Cables pass through the middle of a robot's greased elbow reducer. A tube must keep grease and cables apart. Positions run along the joint's axis from the motor's mounting face.

- Far end: held in the reducer's output, which has a 38 mm bore from 84 to 98 mm, and turns with it.
- Near end: a 38 × 52 × 7 mm lip seal, from 0.5 to 7.5 mm, runs on the tube. The seal is fitted last, over the tube's end.
- Between 15 and 84 mm a shaft with a 42 mm bore spins round it at 3,000 rpm and must not touch.
- Inside, a plastic cable guard of 33.8 mm slides in.
- The joint turns at up to 220°/s, and the tube carries no load beyond the seal's drag.
- Quantity: 800 a year.

Guard and seal leave a wall of about 2 mm: 34 mm inside, 38.05 mm outside, 98 mm long. The tube is turned from C45 and ground outside, so that one continuous diameter serves both the press fit and the seal.

The 0.05 mm of interference holds it without screws. However thick the steel of the reducer's output is round it, the tube's hoop stress stays below 210,000 × 0.05 / 38 = 276 MPa. The spinning shaft keeps 2 mm of room all round.

The seal slides on over the near end, where a sharp edge would cut its lip. A 15° cone, 3.7 mm long and 1 mm deep, spreads the lip gently and ends before the place where it runs. At 220°/s the surface passes the lip at only 0.07 m/s, so the tube is left unhardened.

The part in build123d (millimetres):

```python
"""J3 pipe. z = 0 is the seat of the reducer's case; the motor's mounting face, where the pipe starts, is at z = -30."""

import math
from typing import NamedTuple
from build123d import *

class Side(NamedTuple):
    """A flat face of a piece. Points on it are (y, z), (x, z) or (x, y); sign turns the plane's normal out of the metal."""
    plane: Plane
    sign: int

    @property
    def out(self):
        return self.plane.z_dir * self.sign

    def lifted(self, by):
        return Side(self.plane.offset(by * self.sign), self.sign)

    def at(self, point=(0, 0), depth=0, turn=0):
        """The place of a part on this face: z out of the metal, x at the angle turn."""
        origin = self.plane.from_local_coords((*point, 0)) - self.out * depth
        return Plane(origin, self.plane.x_dir.rotate(Axis((0, 0, 0), self.plane.z_dir), turn), self.out).location


def top(z):
    return Side(Plane.XY.offset(z), 1)


def under(z):
    return Side(Plane.XY.offset(z), -1)


class Holes(NamedTuple):
    """A pattern of like holes: drilled, reamed or tapped, under a counterbore or countersink of head across and sink deep."""
    side: Side
    points: list
    d: float
    depth: float
    pitch: float = 0
    head: float = 0
    sink: float = 0
    pilot: float = 0  # depth of the tap drill
    reamed: bool = False
    cone: bool = False
    blind: bool = False

    @property
    def seats(self):
        return [self.side.at(point, 0 if self.cone else self.sink) for point in self.points]


class Reducer(NamedTuple):
    case: float
    length: float
    case_circle: float
    case_screw: float
    case_angles: tuple
    carrier: float
    carrier_circle: float
    carrier_screw: float
    sink: float
    pilot: float
    shaft: float
    shaft_circle: float
    pipe: float
    dowel: float
    ring_at: float  # of the O-ring on the case
    nose: tuple  # diameter and length of the case's outer end
    outlet_at: tuple  # angle and height of the grease outlet, which lies beyond the cycloid discs

    @property
    def outlet(self):
        out = Vector(*polar(1, self.outlet_at[0]))
        return small_ports(Side(Plane(out * self.case / 2, (0, 0, 1), out), 1), [(self.outlet_at[1], 0)], (self.case - self.carrier) / 2)

    @property
    def pilot_end(self):
        return self.length + CARRIER_PROUD + PILOT_HEIGHT

    @property
    def case_taps(self):
        return tapped(under(0), [polar(self.case_circle / 2, angle) for angle in self.case_angles], self.case_screw, 16)

    @property
    def carrier_holes(self):
        return cleared(under(0), circle(self.carrier_circle, *CARRIER_BOLTS), self.carrier_screw, self.length + CARRIER_PROUD, self.sink)

    @property
    def case_pins(self):
        return dowelled(under(0), self.case_dowels(), self.dowel, self.dowel + 1)

    @property
    def carrier_pins(self):
        return dowelled(top(self.length + CARRIER_PROUD), circle(self.carrier_circle, 1), self.dowel, self.dowel + 1)

    def case_dowels(self, turn=0, centre=(0, 0)):
        return [polar(self.case_circle / 2, turn + self.case_angles[0] - 12, centre)]

    @property
    def input_taps(self):
        return tapped(under(-INPUT_PROUD), circle(self.shaft_circle, 6), 4, 13)


def polar(radius, angle, centre=(0, 0)):
    return centre[0] + radius * math.cos(math.radians(angle)), centre[1] + radius * math.sin(math.radians(angle))


def circle(d, count, first=0, centre=(0, 0)):
    return [polar(d / 2, first + 360 * k / count, centre) for k in range(count)]


def sleeve(bore, outside, z0, z1, edge=0.5):
    """The section of a ring with all four edges broken."""
    a, b = bore / 2, outside / 2
    return [(a, z0 + edge), (a + edge, z0), (b - edge, z0), (b, z0 + edge), (b, z1 - edge), (b - edge, z1), (a + edge, z1), (a, z1 - edge)]


def seal_track(bore, outside, z0, z1, edge, cone):
    """A sleeve whose low end has a cone of 15 degrees, over which a seal's lip slides on."""
    section = sleeve(bore, outside, z0, z1, edge)
    return [*section[:2], (outside / 2 - cone, z0), (outside / 2, z0 + round(cone / math.tan(math.radians(15)), 1)), *section[4:]]


def tapped(side, points, size, depth, through=False):
    return Holes(side, points, size, depth, PITCH[size], pilot=depth if through else depth + 3 * PITCH[size])


def cleared(side, points, size, depth, sink=0):
    return Holes(side, points, CLEARANCE[size], depth, head=COUNTERBORE[size] if sink else 0, sink=sink)


def dowelled(side, points, d, depth):
    return Holes(side, points, d, depth, reamed=True)


def small_ports(side, points, depth):
    """Ports M8 x 1 for DIN 906 plugs, which lie flush; short ones are tapped through."""
    return Holes(side, points, 8, depth if depth < 15 else 10.5, 1, pilot=depth)


PITCH = {3: 0.5, 4: 0.7, 5: 0.8, 6: 1, 8: 1.25, 10: 1.5, 12: 1.75}
CLEARANCE = {3: 3.4, 4: 4.5, 5: 5.5, 6: 6.6, 8: 9, 10: 11, 12: 13.5}
COUNTERBORE = {3: 6, 4: 8, 5: 10, 6: 11, 8: 14, 10: 17}
PRESS = 0.05
J2_REDUCER = Reducer(case=196, length=62, case_circle=180, case_screw=8, case_angles=tuple(range(48, 313, 24)),
                     carrier=156, carrier_circle=130, carrier_screw=10, sink=16, pilot=90, shaft=72, shaft_circle=63, pipe=50,
                     dowel=8, ring_at=16, nose=(178, 16), outlet_at=(110, 39))
J3_REDUCER = Reducer(case=140, length=60, case_circle=118, case_screw=6, case_angles=tuple(range(45, 316, 18)),
                     carrier=106, carrier_circle=86, carrier_screw=8, sink=14, pilot=60, shaft=60, shaft_circle=52, pipe=38,
                     dowel=6, ring_at=38, nose=(136, 4), outlet_at=(200, 50.5))
CARRIER_PROUD = 4
PILOT_HEIGHT = 4
INPUT_PROUD = 6
CARRIER_BOLTS = (12, 15)  # count, first angle
PIPE_WALL = 2
SHOULDER_FACE = 12
J2_SEAT = -20
TOP_HUB_FACE = -116
J3_SEAT = TOP_HUB_FACE + CARRIER_PROUD + J3_REDUCER.length
J3_MOTOR_FACE = J3_SEAT + 30
PIPES = {2: (J2_REDUCER, J2_SEAT - SHOULDER_FACE), 3: (J3_REDUCER, J3_SEAT - J3_MOTOR_FACE)}  # each starts at its motor's face
J2_PIPE_SECTION, J3_PIPE_SECTION = (seal_track(size.pipe - 2 * PIPE_WALL, size.pipe + PRESS, start, size.pilot_end, 0.4, 1)
                                    for size, start in PIPES.values())


def half_section(profile):
    """The sketch (radius, z) of a round piece."""
    return Face(Wire.make_polygon([(r, 0, z) for r, z in profile]))


def turned(profile, place=Location()):
    return Solid.revolve(half_section(profile), 360, Axis.Z).moved(place)


def hole_section(holes):
    r, depth = holes.d / 2, holes.depth
    mouth = [(r, 0)]
    if holes.head:
        mouth = [(holes.head / 2, 0), *([] if holes.cone else [(holes.head / 2, -holes.sink)]), (r, -holes.sink)]
    core = (holes.d - holes.pitch) / 2
    floor = [(core, -depth), (core, -holes.pilot), (0, -holes.pilot)] if holes.pilot > depth else [(0, -depth)]
    return [(0, 0), *mouth, (r, -depth), *floor]


def drill(*patterns):
    add([turned(hole_section(holes), holes.side.at(point)) for holes in patterns for point in holes.points], mode=Mode.SUBTRACT)


def round_piece(profile, *patterns):
    with BuildPart() as piece:
        revolve(half_section(profile), Axis.Z)
        if patterns:
            drill(*patterns)
    return piece.part


result = round_piece(J3_PIPE_SECTION)
```
